- On the goalkeeper's rod of a football game, two of these limit how far he slides; 40,000 a year.
- Rod: steel tube, 12.7 mm, with an M4 thread tapped across it through both walls.
- Datum: the axis of that thread. An M4 × 20 pan-head screw, with an 8 mm head, is to hold the collar.
- Stop face: 12 mm from the datum towards the cabinet wall, square to the rod. A loose washer, 30 mm outside and 13.3 mm inside, rests on it.
- When the rod is slammed, the washer pushes the collar along the rod with 300 N.
- It slides onto the finished rod from the end.

The screw's length sets the diameter. At 20 mm across, the screw passes one wall of the collar, both walls of the tube and most of the other collar wall, and its tip stays just below the surface.

So the blow is shared by both sides. The screw bears on about 27 mm² of plastic, and 300 N gives 11 MPa. Acetal takes that easily and is moulded in one simple shape; the 4.3 mm cross hole is drilled afterwards, which saves a slide in the mould.

The bore starts at 13 mm and opens by half a degree towards the stop face, as draft. The outside widens the same way, so the wall stays even at about 3.5 mm. The wide end is the stop face: some 187 mm² against the washer, under 2 MPa. The collar is 28 mm long, with 16 mm of it behind the screw, and the edge at that end is bevelled.

CAD program (FreeCAD, mm):

```python
"""Keeper collar."""

import math

import FreeCAD as App
import Part
from FreeCAD import Vector

COLLAR_HOLE = 4.3
MAN_W = 36
SLIP_BORE = 13
BORE_DRAFT = 0.5
COLLAR_D, COLLAR_L, COLLAR_SCREW_AT = 20, 28, 6


def tan(degrees):
    return math.tan(math.radians(degrees))


def turned(profile):
    """An (r, z) outline revolved about Z."""
    points = [Vector(r, 0, z) for r, z in profile]
    face = Part.Face(Part.makePolygon(points + points[:1]))
    return face.revolve(Vector(0, 0, 0), Vector(0, 0, 1), 360)


def collar_blank():
    """The rod's axis is Z. The brief's datum, the screw's axis, lies at z = 6; the wide end, at z = 18, carries the thrust washer."""
    inner, outer, draft = MAN_W / 2 - COLLAR_L, MAN_W / 2, COLLAR_L * tan(BORE_DRAFT)
    return turned([(SLIP_BORE / 2, inner), (COLLAR_D / 2 - 0.6, inner), (COLLAR_D / 2, inner + 0.6),
                   (COLLAR_D / 2 + draft, outer), (SLIP_BORE / 2 + draft, outer)])


screw_hole = Part.makeCylinder(COLLAR_HOLE / 2, 2 * COLLAR_D,
                               Vector(-COLLAR_D, 0, COLLAR_SCREW_AT), Vector(1, 0, 0))

result = collar_blank().cut(screw_hole)
Part.show(result)
```
